Two phosphor-bronze fingers carry 100 A to the hinge of an outdoor fuse. They run warm and may lose force over decades, so we want a spring behind them that adds about 8 N near each tip.

Measure from the rivet line on the underside of the contact's flange. Two 4 mm rivets stand 11 mm each side of the middle. The flange is 36 mm wide and bends down at an inside radius of 7.5 mm. The fingers' rear faces lie 14.8 mm forward and their tips 42.5 mm down. Each finger is 6.5 mm wide, with 23 mm between them, where a 19 mm wide lever must pass. Their bend is 87.5° when free. A cam, 38.5 mm down, presses them back about 1.7 mm to 90°.

From 18 mm down, steel cheeks stand 37 mm apart. The terminal turns down 8 mm behind the rivets. Rain, ice, -40 to +40 °C; 20,000 a year.

The spring has to keep its force beside warm bronze and stay bright in rain, so I use stainless spring steel 301, stamped and bent from 1 mm strip. It carries no current by intent.

One flange with two 4.2 mm holes shares the contact's rivets. The bend's outside radius is 7.5 mm, so it nests in the contact's bend. The fingers are 6.5 mm wide like the bronze and reach the same tips, past the cam. The 23 mm gap starts 1 mm before the bend, so each bend flexes with its own finger and the lever still passes.

The shape shown is the pressed one, at 90°. The bend is formed 4° more open, against 2.5° for the bronze, so the spring bears on the fingers even with the cam away. I estimate that this gives the 8 N; it is to be tested. At the flange, 42 mm from the tip, the stress is 8 N x 42 mm / (6.5 x 1² / 6 mm³) = 310 MPa, which hard spring strip takes without setting.

The part in build123d (millimetres):

```python
"""Backing spring, as pressed to 90 degrees.

The origin lies midway across, 98.5 mm behind the rivet line and 2.5 mm above the underside of the contact's flange. Forward is -Y, up is +Z.
"""

from math import cos, radians, sin
from build123d import *

SIDE = Plane((0, 0, 0), x_dir=(0, -1, 0), z_dir=(-1, 0, 0))


def polar(r, angle, centre=(0, 0)):
    return centre[0] + r * cos(radians(angle)), centre[1] + r * sin(radians(angle))


def at(u, z, x=0):
    return Pos(x, -u, z)


HINGE_U = 126
LEAN = 4
CAM_R, CAM_REACH, CAM_ANGLE = 4, 20, 112  # the cam that presses the fingers: its radius, and its distance and angle from the hinge's axis
ROOF_Z = 82
ROOF_W = 36
FINGER_T, BACKING_T, FINGER_R, FINGER_L, FINGER_GAP, FINGER_ROOT = 2.5, 1, 7.5, 35, 23, (1, 2.5)  # the gap runs through the bend
FLANGE_U, RIVET_U, RIVET_X = 92, 98.5, 11
FINGER_U = HINGE_U + polar(CAM_REACH, CAM_ANGLE - LEAN)[0] - CAM_R
RIVET_HOLE = 4.2
FLANGE_L = FINGER_U - FINGER_T - FINGER_R - FLANGE_U
BACKING = ((FLANGE_U, -FINGER_T - BACKING_T / 2), 0, BACKING_T, [FLANGE_L, (-90, FINGER_R - BACKING_T), FINGER_L])


def outline(corners):
    """A face through corners (x, y) or (x, y, radius)."""
    with BuildSketch() as face:
        Polygon(*[c[:2] for c in corners], align=None)
        for x, y, *r in corners:
            if r:
                fillet(face.vertices().sort_by_distance((x, y))[0], r[0])
    return face.sketch


def mirrored(half):
    return half + [(-x, *rest) for x, *rest in reversed(half)]


def section(start, heading, t, run):
    """The side section of a bent strip."""
    with BuildSketch() as face:
        with BuildLine():
            ends = []
            for side in (t / 2, -t / 2):
                here, way = polar(side, heading + 90, start), heading
                ends.append(here)
                for step in run:
                    if isinstance(step, tuple):
                        turn, hand = step[0], 1 if step[0] > 0 else -1
                        r = step[1] + t / 2 - hand * side
                        centre = polar(r, way + 90 * hand, here)
                        middle, to = (polar(r, way - 90 * hand + part * turn, centre) for part in (0.5, 1))
                        ThreePointArc(here, middle, to)
                        here, way = to, way + turn
                    elif step:
                        Line(here, here := polar(step, way, here))
                ends.append(here)
            Line(ends[0], ends[2])
            Line(ends[1], ends[3])
        make_face()
    return face.sketch


def slab(face, width):
    """A side outline, spread evenly across x."""
    return extrude(SIDE * face, amount=width / 2, both=True, mode=Mode.PRIVATE)


strip = BACKING

with BuildPart() as part:
    add(slab(section(*strip), ROOF_W))
    with BuildSketch():
        add(outline(mirrored([(FINGER_GAP / 2, -HINGE_U), (FINGER_GAP / 2, FINGER_ROOT[0] - FLANGE_U - FLANGE_L, FINGER_ROOT[1])])))
    extrude(amount=ROOF_Z, both=True, mode=Mode.SUBTRACT)
    with Locations(*[at(RIVET_U, 0, x) for x in (-RIVET_X, RIVET_X)]):
        Hole(RIVET_HOLE / 2)

result = part.part
```
